Upper body shell of a small white quadcopter. Datum: x aft, z above ground, in mm.

1. Meets the lower shell at z 38.3 (x -60 to -38), 39.8 (2 to 24) and 18.8 (33 aft), and ends over the front arms at 44.2 (-38 to -4). Half-widths: 29.6 at the shoulders, 17.6 at the waist.
2. Completes four hinges at (-27.5, ±24) and (56, ±26.8). Arm roots, 8.4 high with 4.3 bores, start at z 35.5 and 9.9. Posts fill their lowest 5.0, and 1.7 screws rise through them. Each arm lifts 0.7 N, 90 out.
3. Takes 1.7 screws at (-47.5, ±19.3).
4. Passes a 9 button at x -7.5, whose 11.2 flange, top at z 53.8, stays free.
5. Keeps down a sliding battery, 27.6 wide, top at z 30.15.
6. Frames lamps, 12.6 x 7.8 ovals at y ±17.3, z 38.3, joined by a strip 3.4 high. Holds down their upright board, x -52 to -51.2, top at z 42.75, and carries a tail cap on 1.4 screws at (61.3, ±4.6).
7. 100,000 yearly, unpainted.

A large visible shell with many fixings on its inside suits one ABS moulding, coloured in the plastic. The wall is 1.25 mm, and two cross ribs stiffen the crown. These and the other ribs under the skin are about 0.75 mm thick at the root, 60% of the wall, because ribs as thick as the wall would leave sink marks in the unpainted outside. The sides lean in by 2.3 degrees, which also frees them from the mould.

Each hinge gets a pin that hangs from the ceiling and continues the post below. It has a 1.35 mm pilot hole, so the screw pulls both halves into one pivot. An arm's lift makes 0.7 x 90 = 63 N mm at the hinge. Two ribs beside each pin, 0.03 mm above the arm's root, take that tilt instead of the pin alone. Even if it all bears on the last 1 mm of one rib, 4.5 mm from the axis, that is 14 N on 0.65 mm², or 22 MPa, about half the yield strength of ABS. At the ceiling the pins' own walls are 1.5 mm thick, and those of the bosses for the two nose screws 1.3 mm, so under a plain skin these too would leave sink marks. Their pilot holes therefore run up to the skin, and a groove 0.4 mm deep and about 1 mm wide round each foot thins the skin there to 0.85 mm. The first mouldings must show whether a mark is left.

The button's hole is 9.8 mm wide. The collar round it is as thin as the ribs and ends 0.6 mm above the flange, so pressing on the shell does not press the switch. Two rails end 0.2 mm above the battery and hold it down, with ramps where its nose enters. A step at the tail takes the cap's screws from inside.

The model, in build123d:

```python
"""Top shell."""

import functools
import math
from build123d import *

WALL = 1.25  # body shells
RIB = 0.65  # at the free edge; the draft brings it to about 0.75 at the root, 60% of the wall, against sink marks
DRAFT = 0.6  # degrees, on ribs, bosses and bores
TAPER = math.tan(math.radians(DRAFT))
BIG_PILOT = 1.35
BIG_BOSS = 3.6
GROOVE_D, GROOVE = 6.0, 0.4  # round the foot of each pin and nose boss, against sink marks: outer diameter, depth in the skin
SMALL_CLEAR = 1.6
FLOOR_Z = 13.1  # the pack slides on this
LOW_SEAM = 18.8
LUG_BOTTOM, LUG_TOP = 7.5, 24.2
TUNNEL_TOP, MOUTH_TOP = 30.5, 31.2
CHIN_Z = 32.0  # underside of the lower shell's deck
DECK_Z = CHIN_Z + WALL
LEDGE_Z = 34.0
NOSE_Z, SEAM_Z = 38.3, 39.8  # the shells' seam round the nose, and at the waist
SHOULDER_Z = 44.2  # rim over the front arms
NOSE_X, TAIL_X = -60.0, 70.0
WAIST = 17.6
SHOULDER = 29.6
TAIL_HALF = 10.8
LEAN = math.tan(math.radians(2.3))  # the top shell's sides
NOSE_PLAN = [(-15.0, SHOULDER, 3.2), (-38.0, SHOULDER, 45), (-55.5, 25.2, 9), (NOSE_X, 8.0, 40)]
SHELL_PLAN = [(51.5, TAIL_HALF, 12), (45.8, WAIST, 2.6), (-1.0, WAIST, 22), *NOSE_PLAN]
EDGE_R = 2.2
CROWN = [(-64, 41.0), (-60, 43.7), (-52, 47.2), (-42, 50.7), (-30, 53.8), (-18, 55.9), (-7, 56.7), (10, 56.9), (30, 56.6), (45, 55.9), (56, 55.1), (62, 54.2), (68, 51.6), (80, 43.0)]
CROWN_FALL = [(-64, 0.2), (-50, 0.42), (-35, 0.47), (-15, 0.45), (80, 0.45)]
CROWN_BEND = 12
CROWN_RIBS, CROWN_RIB_Z = (12, 36), 52.5
BROW = [(-64, 42.0), (-58, 45.6), (-50, 48.2), (-40, 49.7), (-28, 50.3), (-15, 50.0), (0, 47.0), (20, 40.0), (80, 30.0)]
BROW_Y = 18.5
BROW_FALL = (0.065, 0.028)  # inward, outward
NOTCH_X = -38.0  # front edge of the front arms' bays
SEAM = [(-80, NOSE_Z, 0), (NOTCH_X, NOSE_Z, 0), (NOTCH_X, SHOULDER_Z, 2), (-4, SHOULDER_Z, 4), (2, SEAM_Z, 6), (24.5, SEAM_Z, 9), (33.2, LOW_SEAM, 7), (90, LOW_SEAM, 0)]
TUNNEL_HALF = 14.2
FLOOR_END = 65.3
RAIL_Y = 12.0
LUG_PLAN = [(68.0, 15.8, 0), (67.6, 34.4, 11.5), (48.0, 34.4, 6), (43.3, 15.8, 0)]
LUG_BLEND, LUG_EAR = 1.1, (1.2, 1.8)  # the cove between lug and shell; width and depth of the ear in the corner of the arm's window
NOSE_SCREW = (-47.5, 19.3)
CAP_SEAM = ((57.3, 55.0), (68.0, LEDGE_Z))
CAP_SCREW, CAP_SEAT = (61.3, 4.6), 47.0
CAP_TAB = (57.0, 64.0, 7.6)  # from, to, half width
EYE_Y, EYE_HALF, EYE_HIGH = 17.3, 6.3, 3.9
BRIDGE_HIGH = 1.7
TRIM_BACK = WALL + 1.5  # the back of the nose trim round the lamps, from the outside of the shells
BUTTON_X = -7.5
BUTTON_D = 9.0
BUTTON_FLANGE = (52.8, 53.8)
BUTTON_GAP, BUTTON_LIFT = 0.4, 0.6  # round the button, and over its flange: the shell never bears on the switch
FRONT_HINGE, REAR_HINGE = (-27.5, 24.0), (56.0, 26.8)
FRONT_Z, REAR_Z = 35.5, 9.9  # undersides of the arms
REAR_FOLD = 121
ROOT_H = 8.4
POST_D = 4.2
POST_SPLIT = 5.0
ROOT_FLOAT, PAD_RIB_R, PAD_RIB_ANGLES = 0.03, 5.3, (60, 120, 180)  # ribs above and below the root's rim keep it from rocking
ARM_ROOT_HALF = 5.2
PACK_Z = (FLOOR_Z + 0.1, TUNNEL_TOP - 0.35)  # its case is parted all round at LOW_SEAM
HOLD_DOWN_X, HOLD_DOWN_Z = (52.0, 64.5), PACK_Z[1] + 0.2  # rails that keep the pack down on its catch
LAMP_X = -51.2
LAMP_HIGH = 9.5


def curve(table, x):
    """A smooth curve through the (x, value) pairs of table."""
    k = max(0, min(len(table) - 2, sum(x >= row[0] for row in table) - 1))
    slope = lambda i: (table[min(i + 1, len(table) - 1)][1] - table[max(i - 1, 0)][1]) / (table[min(i + 1, len(table) - 1)][0] - table[max(i - 1, 0)][0])
    (x0, a), (x1, b) = table[k], table[k + 1]
    h, t = x1 - x0, (x - x0) / (x1 - x0)
    return (1 + 2 * t) * (1 - t) ** 2 * a + t * (1 - t) ** 2 * h * slope(k) + t * t * (3 - 2 * t) * b + t * t * (t - 1) * h * slope(k + 1)


def polar(r, degrees, centre=(0, 0)):
    return centre[0] + r * math.cos(math.radians(degrees)), centre[1] + r * math.sin(math.radians(degrees))


def pair(x, y):
    return [(x, -y), (x, y)]


def both(half):
    """The whole outline from its right half."""
    return [*half, *((x, -y, r) for x, y, r in reversed(half))]


def outline(corners, inset=0.0, z=0.0):
    """A closed outline through corners (x, y, radius), with its sides moved inward by inset."""
    points, count = [Vector(c[0], c[1], z) for c in corners], len(corners)
    hand = math.copysign(1, sum(points[k - 1].cross(points[k]).Z for k in range(count)))
    ends = []
    for k, corner in enumerate(corners):
        a, b = (points[k] - points[k - 1]).normalized(), (points[(k + 1) % count] - points[k]).normalized()
        turn = math.atan2(a.cross(b).Z, a.dot(b))
        tip = points[k] + (Vector(-a.Y, a.X) + Vector(-b.Y, b.X)) * (hand * inset / (1 + a.dot(b)))
        r = max(corner[2] - inset * math.copysign(1, turn * hand), 0.2) if len(corner) > 2 and corner[2] else 0
        reach = r * math.tan(abs(turn) / 2)
        ends.append((tip - a * reach, tip + (b - a).normalized() * (r / math.cos(turn / 2) - r) if r else None, tip + b * reach))
    edges = []
    for k, (start, middle, end) in enumerate(ends):
        if middle is not None:
            edges.append(Edge.make_three_point_arc(start, middle, end))
        edges.append(Edge.make_line(end, ends[(k + 1) % count][0]))
    return Wire(edges)


def prism(corners, z0, z1, inset0=0.0, inset1=None, at=Plane.XY):
    """An outline drawn from z0 to z1; its draft is the difference of the two insets."""
    return Solid.make_loft([at * outline(corners, inset0, z0), at * outline(corners, inset0 if inset1 is None else inset1, z1)], ruled=True)


def drafted(corners, z0, z1, inset=0.0, taper=TAPER, at=Plane.XY):
    """An outline that narrows from z0 toward z1."""
    return prism(corners, z0, z1, inset, inset + taper * abs(z1 - z0), at)


def oblong(x0, x1, y0, y1, r=0):
    return [(x0, y0, r), (x1, y0, r), (x1, y1, r), (x0, y1, r)]


def block(x0, x1, y0, y1, z0, z1, r=0, taper=0.0, at=Plane.XY):
    return drafted(oblong(x0, x1, y0, y1, r), z0, z1, taper=taper, at=at)


def rib(a, b, z0, z1, thick=RIB, at=Plane.XY):
    """A drafted rib from a to b in plan, rooted at z0 and thick at its free edge z1."""
    side = Vector(a[1] - b[1], b[0] - a[0]).normalized() * (thick / 2)
    corners = [(p[0] + s * side.X, p[1] + s * side.Y) for p, s in ((a, -1), (b, -1), (b, 1), (a, 1))]
    return drafted(corners, z1, z0, taper=-TAPER, at=at)


def peg(centre, z0, z1, d, taper=TAPER, at=Plane.XY):
    """A boss or a cored hole: d across at z0, narrowing toward z1."""
    plane, high = Plane(at.from_local_coords((*centre, z0)), x_dir=at.x_dir, z_dir=at.z_dir * math.copysign(1, z1 - z0)), abs(z1 - z0)
    return Solid.make_cone(d / 2, d / 2 - taper * high, high, plane) if taper else Solid.make_cylinder(d / 2, high, plane)


def pilot(centre, z0, z1, d, at=Plane.XY):
    """A screw's pilot hole from z0 to z1, with a lead-in."""
    return [peg(centre, z0, z1, d, TAPER * (abs(z1 - z0) > 5 * d), at), peg(centre, z0, z0 + math.copysign(0.3, z1 - z0), d + 0.5, 1, at)]


def across(corners, half=60.0):
    """A side view (x, z, radius), drawn right across."""
    return prism(corners, -half, half, at=Plane.XZ)


def mirrored(*solids):
    """Solids of the right side, and their images on the left."""
    return [*solids, *(s.mirror(Plane.XZ) for s in solids)]


def crown_height(x, y):
    dome = curve(CROWN, x) - curve(CROWN_FALL, x) * (math.hypot(y, CROWN_BEND) - CROWN_BEND)
    off = abs(y) - BROW_Y
    brow = curve(BROW, x) - BROW_FALL[off > 0] * off ** 2
    return max(dome, brow) + max(0, 1.2 - abs(dome - brow)) ** 2 / 4.8  # blended in the valley between them


@functools.cache
def under_crown(inset):
    """All that lies inset or more under the crown."""
    def point(x, y):
        slope = math.hypot(crown_height(x + 2, y) - crown_height(x - 2, y), crown_height(x, y + 2) - crown_height(x, y - 2)) / 4
        return Vector(x, y, crown_height(x, y) - inset * math.hypot(1, slope))
    net = [[point(x, y) for y in range(-32, 33, 2)] for x in range(-63, 80, 3)]
    return Solid.extrude(Face.make_surface_from_array_of_points(net, tol=0.02, min_deg=3, max_deg=3), (0, 0, -70))


def leaning(corners, z0, z1, inset=0.0):
    """An outline with the lean of the top shell's sides."""
    return prism(corners, z0, z1, inset + LEAN * (z0 - SEAM_Z), inset + LEAN * (z1 - SEAM_Z))


def crowned(sides, inset):
    """Sides that end at the crown, with a rounded edge on the outside."""
    with BuildPart() as form:
        add(sides)
        add(under_crown(inset), mode=Mode.INTERSECT)
        if not inset:
            fillet(max(form.faces(), key=lambda f: f.center().Z).edges(), EDGE_R)
    return form.part


@functools.cache
def canopy(inset=0.0):
    tail = (TAIL_X - 0.7, TAIL_HALF, 0) if inset else (TAIL_X + 6, TAIL_HALF, 3.2)
    return crowned(leaning(both([tail, *SHELL_PLAN]), 16, 62, inset), inset)


def seam_side(rise=0.0):
    """All that lies under the seam between the two shells."""
    return prism([*SEAM, (90, -20, 0), (-80, -20, 0)], -60, 60, -rise, at=Plane.XZ)


def slanted(line, z):
    (x0, z0), (x1, z1) = line
    return x0 + (x1 - x0) * (z - z0) / (z1 - z0)


def before_cap(shift=0.0):
    """All that lies ahead of the tail cap's seam."""
    return across([(-90, 0), (slanted(CAP_SEAM, 0) + shift, 0), (slanted(CAP_SEAM, 70) + shift, 70), (-90, 70)])


@functools.cache
def tail_block(inset=0.0):
    """The two ledges and the walls of the tunnel's mouth."""
    with BuildPart() as form:
        add(leaning(both([(TAIL_X - 0.7, WAIST, 0 if inset else 0.9), (38, WAIST, 0)]), 16, LEDGE_Z - inset, inset))
        if not inset:
            fillet(form.edges().group_by(Axis.Z)[-1].sort_by(Axis.X)[1:], 0.7)
    return form.part


@functools.cache
def lug(way, inset=0.0):
    """The upper (1) or the lower (-1) half of the right rear hinge lug."""
    end = (LUG_TOP if way > 0 else LUG_BOTTOM) - way * inset
    with BuildPart() as form:
        plan = [(x, y - (way > 0 and y < WAIST), r) for x, y, r in LUG_PLAN]  # the upper half reaches deeper into the shell
        add(drafted(plan, LOW_SEAM - way * 2 * bool(inset), end, inset - 0.06 * bool(inset), 0.03))
        fillet([e for e in form.edges().group_by(Axis.Z)[-1 if way > 0 else 0] if e.center().Y > 20], 2.0 - inset)
    return form.part


def blended_lug():
    """The upper half of the right lug, with a cove all round where it leaves the shell's side."""
    with BuildPart() as form:
        add([lug(1), leaning(oblong(40, TAIL_X - 1.1, 12, WAIST - 0.15), LOW_SEAM, LUG_TOP + 3)])
        side = max(form.faces().filter_by(GeomType.BSPLINE) + form.faces().filter_by(GeomType.PLANE), key=lambda f: (f.normal_at().Y > 0.99) * f.center().Z)
        fillet([e for e in side.edges() if 41 < e.center().X < LUG_PLAN[0][0] + 0.1 and LOW_SEAM + 0.1 < e.center().Z < LUG_TOP + 0.1], LUG_BLEND)
        add(leaning(oblong(30, TAIL_X - 1.8, 0, 40), 10, 30), mode=Mode.INTERSECT)  # it runs out in the shell's rounded corner
    return form.part


def lug_ear():
    """The ear that fills the corner of the right lug's window, over the open arm's bevel."""
    wide, deep = LUG_EAR
    edge = Plane((*REAR_HINGE, 0), x_dir=(*polar(1, 180 - REAR_FOLD), 0), z_dir=(0, 0, 1))
    ring = lambda z, w, inner: edge * outline([(inner, 0.1 - ARM_ROOT_HALF), (9, 0.1 - ARM_ROOT_HALF), (9, w - ARM_ROOT_HALF), (inner, w - ARM_ROOT_HALF)], z=z)
    return Solid.make_loft([ring(LOW_SEAM, wide, 6.5), ring(LOW_SEAM - deep, 0.6, 6.6)], ruled=True) & lug(-1)


def pivot_pin(hinge, z, top):
    """The upper half of a right pivot, with two ribs that bear on the arm's root; they are short on the inner side, where the motor's leads sweep."""
    ribs = [rib(polar(-3, angle, hinge), polar(PAD_RIB_R - 0.3, angle, hinge), top, z + ROOT_H + ROOT_FLOAT) for angle in PAD_RIB_ANGLES[:2]]
    return peg(hinge, z + POST_SPLIT, top, POST_D - 2 * TAPER * (2 * ROOT_H - POST_SPLIT), -TAPER) + ribs


def cap_pocket(grow=0.0):
    """The step in the top shell that the tail cap is screwed to."""
    return block(CAP_SEAM[0][0] + 0.3 - grow, 90, -9.1 - 5 * grow, 9.1 + 5 * grow, CAP_SEAT - grow, 62, taper=-TAPER)


def eyes(grow=0.0, bridge=True, taper=0.0):
    """The nose trim's outline, drawn along x; with a taper it narrows toward the front."""
    ends = [(x, grow + taper * (x - NOSE_X - 4)) for x in (-80, -46)]
    with BuildPart() as form:
        for y in (-EYE_Y, EYE_Y):
            add(Solid.make_loft([Wire([Edge.make_ellipse(EYE_HALF + more, EYE_HIGH + more, Plane.YZ.offset(x).shift_origin((x, y, NOSE_Z)))]) for x, more in ends], ruled=True))
        if bridge:
            add(prism(oblong(-EYE_Y, EYE_Y, NOSE_Z - BRIDGE_HIGH, NOSE_Z + BRIDGE_HIGH), ends[0][0], ends[1][0], -ends[0][1], -ends[1][1], Plane.YZ))
    return form.part


def tunnel_mouth(z0, z1):
    return block(FLOOR_END, 95, -TUNNEL_HALF, TUNNEL_HALF, z0, z1, taper=-TAPER)


def nose_skin(inset):
    """The nose, inset from the outside of the shells at their seam."""
    return prism(both([(-20, SHOULDER, 0), *NOSE_PLAN[1:]]), NOSE_Z - 8, NOSE_Z + 8, inset)


with BuildPart() as shell:
    add(canopy())
    add(before_cap(), mode=Mode.INTERSECT)
    add([tail_block(), *mirrored(blended_lug())])
    add(cap_pocket(), mode=Mode.SUBTRACT)
    with BuildPart(mode=Mode.SUBTRACT):  # the room inside, less what hangs from its ceiling
        add(canopy(WALL))
        add(cap_pocket(WALL), mode=Mode.SUBTRACT)
        add([tail_block(WALL), *mirrored(lug(1, WALL))])
        add(mirrored(*(peg(at, 45, 60, GROOVE_D, 0) & under_crown(WALL - GROOVE) for at in (FRONT_HINGE, NOSE_SCREW)), peg(REAR_HINGE, 21, LUG_TOP - WALL + GROOVE, GROOVE_D, 0)))  # the grooves; pins and bosses fill their middles
        add([peg(at, NOSE_Z, 60, BIG_BOSS, -TAPER) for at in pair(*NOSE_SCREW)], mode=Mode.SUBTRACT)
        add(peg((BUTTON_X, 0), BUTTON_FLANGE[1] + BUTTON_LIFT, 60, BUTTON_D + 2 * (BUTTON_GAP + RIB), 0), mode=Mode.SUBTRACT)  # the button's collar
        add(rib((NOSE_X, 0), (LAMP_X + 2, 0), 60, DECK_Z + LAMP_HIGH + 0.05), mode=Mode.SUBTRACT)  # holds the lamp board down
        add([rib((x, -20), (x, 20), 60, CROWN_RIB_Z) for x in CROWN_RIBS], mode=Mode.SUBTRACT)
        (start, end), ceiling = HOLD_DOWN_X, LEDGE_Z - WALL
        ramped = across([(start - 1, HOLD_DOWN_Z - 1), (end - 7, HOLD_DOWN_Z - 1), (end - 5, HOLD_DOWN_Z), (end, ceiling - 1), (end + 1, ceiling + 1), (start - 1, ceiling + 1)])
        add(mirrored(rib((start, RAIL_Y), (end, RAIL_Y), ceiling + 0.1, HOLD_DOWN_Z) & ramped), mode=Mode.SUBTRACT)
    add(seam_side(), mode=Mode.SUBTRACT)
    add([eyes() - nose_skin(TRIM_BACK + 0.3), tunnel_mouth(MOUTH_TOP, 10)], mode=Mode.SUBTRACT)
    add(peg((BUTTON_X, 0), 53, 60, BUTTON_D + 2 * BUTTON_GAP, 0), mode=Mode.SUBTRACT)
    add(block(*CAP_TAB[:2], -CAP_TAB[2], CAP_TAB[2], CAP_SEAT - WALL, CAP_SEAT))  # the tab under the tail cap's bosses
    add([peg(at, 44, 48, SMALL_CLEAR, 0) for at in pair(*CAP_SCREW)], mode=Mode.SUBTRACT)
    add(mirrored(lug_ear(), pivot_pin(REAR_HINGE, REAR_Z, LUG_TOP - WALL / 2), pivot_pin(FRONT_HINGE, FRONT_Z, 52) & under_crown(WALL / 2)))
    for hinge, z, skin in ((FRONT_HINGE, FRONT_Z, crown_height(*FRONT_HINGE)), (REAR_HINGE, REAR_Z, LUG_TOP)):
        add([hole for at in pair(*hinge) for hole in pilot(at, z + POST_SPLIT, skin - WALL, BIG_PILOT)], mode=Mode.SUBTRACT)
    add([hole for at in pair(*NOSE_SCREW) for hole in pilot(at, NOSE_Z, crown_height(*at) - WALL, BIG_PILOT)], mode=Mode.SUBTRACT)

result = shell.part
```
